Needed: 1,000 a year of the shell that surrounds a robot joint's brake and carries the electronics behind it. z in mm, rearward from its front rim; angles from the motor leads, anticlockwise as seen from the rear.

- Front: seats on a Ø60 rim; a Ø57.985 carrier enters to z 6.3. M2 × 25 screws on Ø54 at 30, 120, 210, 300° reach threads from z −1.
- Brake: Ø46, ends at z 16.25.
- Spinning hub: Ø27 from z 15.8, Ø36 from 18.7 to 20.7.
- Encoder board: Ø46.8, front face at z 22 ±0.02, parts inside Ø36; M2 screws on Ø41.5 at 0, 120, 240°.
- Drive board's spacers: M2 studs 3 long, seat at z 20.4, on Ø52.8 at 70, 180, 310°.
- Cover: rim Ø60/58.4 at z 18.5; M2 screws on Ø54.5 at 51.7° and every 90°.
- Plugs 16 × 1.8 at 0° and 4 × 2.7 at 90° pass near the wall.

The shell carries only boards and a cover, so its sleeve can be thin: Ø60 outside and Ø58 inside, a 1 mm wall. It is 6061-T6. The outside and the encoder seat are turned on the bar first; then the sleeve is bored, gripped in soft jaws over most of its length so that it stays round.

A web closes the rear. It is 3.6 mm thick under the spacers and cover screws, to give their M2 threads depth, and thins to 1.5 mm inside Ø37, where the hub's flange turns. Its Ø28.5 hole clears the hub by 0.75 all round, and its front stays 0.55 behind the brake.

A raised ring seats the encoder board at z 22, with a 0.8 lip of Ø47 to centre it. A Ø58.35 spigot centres the cover. Two curved slots, 3.8 wide and 18 and 7 long, let the plugs through already fitted to their leads.

CAD program (FreeCAD, mm):

```python
"""Brake housing. A thin sleeve round the brake; its web seats the encoder board and takes the drive board's spacers and the cover's screws.

The front rim is drawn at z = 43, so each z here is 43 more than in the brief.
"""

import math
import FreeCAD as App
import Part
from FreeCAD import Vector

BODY_D = 60
EDGE = 0.3
SMALL_EDGE = 0.2
COVER_PLAY = 0.05
CLEARANCE = {1.6: 1.8, 2: 2.2, 2.5: 2.7, 3: 3.5}
HOUSING_END_Z = 43
SHELL_BORE = 58
TIE_PCD = 54
HOUSING_SCREW_ANGLES = [30 + 90 * k for k in range(4)]
WEB_Z, WEB_REAR_Z, WEB_BORE = 59.8, 61.3, 28.5
COVER_Z, DECK_Z = 61.5, 63.4
MOTOR_LEAD_ANGLE, BRAKE_LEAD_ANGLE, LEAD_R = 0, 90, 26.3
WEB_SLOTS = [(LEAD_R, 3.8, 18, MOTOR_LEAD_ANGLE), (LEAD_R, 3.8, 7, BRAKE_LEAD_ANGLE)]
SLOT_CORNER = 1.6
ENCODER_WELL_D, ENCODER_SEAT_D, ENCODER_LIP = 37, 48.4, 0.8
ENCODER_D = 47
ENCODER_Z = 65
ENCODER_PCD, ENCODER_ANGLES = 41.5, range(0, 360, 120)
COVER_PCD = 54.5
COVER_SCREW_ANGLES = [51.7 + 90 * k for k in range(4)]
SKIRT_BORE = 58.4                                                          # clears screw heads and spacers
STANDOFF_PCD, STANDOFF_ANGLES = 52.8, (70, 180, 310)                       # the drive board's spacers


def polar(r, angle):
    return Vector(r * math.cos(math.radians(angle)), r * math.sin(math.radians(angle)), 0)


def circle_of(pcd, angles):
    """Places on a bolt circle."""
    return [polar(pcd / 2, a) for a in angles]


def section(outside, inside):
    """A turned piece's outside and inside, each from front to rear, as (diameter, z); a third number chamfers that corner."""
    corners, sides = outside + inside[::-1], ([], [])
    for k, (d, z, *chamfer) in enumerate(corners):
        points = [(d, z)]
        if chamfer:
            points = []
            for d1, z1, *_ in (corners[k - 1], corners[(k + 1) % len(corners)]):
                share = chamfer[0] / math.hypot((d1 - d) / 2, z1 - z)
                points.append((d + (d1 - d) * share, z + (z1 - z) * share))
        sides[k >= len(outside)].extend(points)
    return sides[0], sides[1][::-1]


def half(outside, inside):
    """The half section to revolve."""
    out, bore = section(outside, inside)
    points = [Vector(d / 2, 0, z) for d, z in out[::-1] + bore]
    return Part.Face(Part.makePolygon(points + points[:1]))


def lead_slot(radius, width, length, angle):
    """A slot that follows the wall."""
    spread = math.degrees(length / radius / 2)
    inner = [polar(radius - width / 2, angle + side * spread) for side in (-1, 0, 1)]
    outer = [polar(radius + width / 2, angle + side * spread) for side in (-1, 0, 1)]
    wire = Part.Wire([
        Part.LineSegment(inner[0], outer[0]).toShape(),
        Part.Arc(*outer).toShape(),
        Part.LineSegment(outer[2], inner[2]).toShape(),
        Part.Arc(*inner[::-1]).toShape(),
    ])
    slot = Part.Face(wire).extrude(Vector(0, 0, ENCODER_Z))
    return slot.makeFillet(SLOT_CORNER, [e for e in slot.Edges if e.BoundBox.ZLength > 1])


BRAKE_HOUSING = ([(BODY_D, HOUSING_END_Z, SMALL_EDGE), (BODY_D, COVER_Z, SMALL_EDGE), (SKIRT_BORE - COVER_PLAY, COVER_Z),
                  (SKIRT_BORE - COVER_PLAY, DECK_Z, EDGE), (ENCODER_SEAT_D, DECK_Z), (ENCODER_SEAT_D, ENCODER_Z + ENCODER_LIP)],
                 [(SHELL_BORE, HOUSING_END_Z, SMALL_EDGE), (SHELL_BORE, WEB_Z), (WEB_BORE, WEB_Z), (WEB_BORE, WEB_REAR_Z),
                  (ENCODER_WELL_D, WEB_REAR_Z), (ENCODER_WELL_D, ENCODER_Z), (ENCODER_D, ENCODER_Z),
                  (ENCODER_D, ENCODER_Z + ENCODER_LIP, EDGE)])

housing = half(*BRAKE_HOUSING).revolve(Vector(0, 0, 0), Vector(0, 0, 1), 360)

hole_length = ENCODER_Z + ENCODER_LIP + 1
cuts = [Part.makeCylinder(CLEARANCE[2] / 2, hole_length, p) for p in circle_of(TIE_PCD, HOUSING_SCREW_ANGLES)]
cuts += [Part.makeCylinder(2 / 2, hole_length, p)
         for p in circle_of(COVER_PCD, COVER_SCREW_ANGLES) + circle_of(STANDOFF_PCD, STANDOFF_ANGLES) + circle_of(ENCODER_PCD, ENCODER_ANGLES)]
cuts += [lead_slot(*slot) for slot in WEB_SLOTS]

result = housing.cut(cuts)
Part.show(result)
```
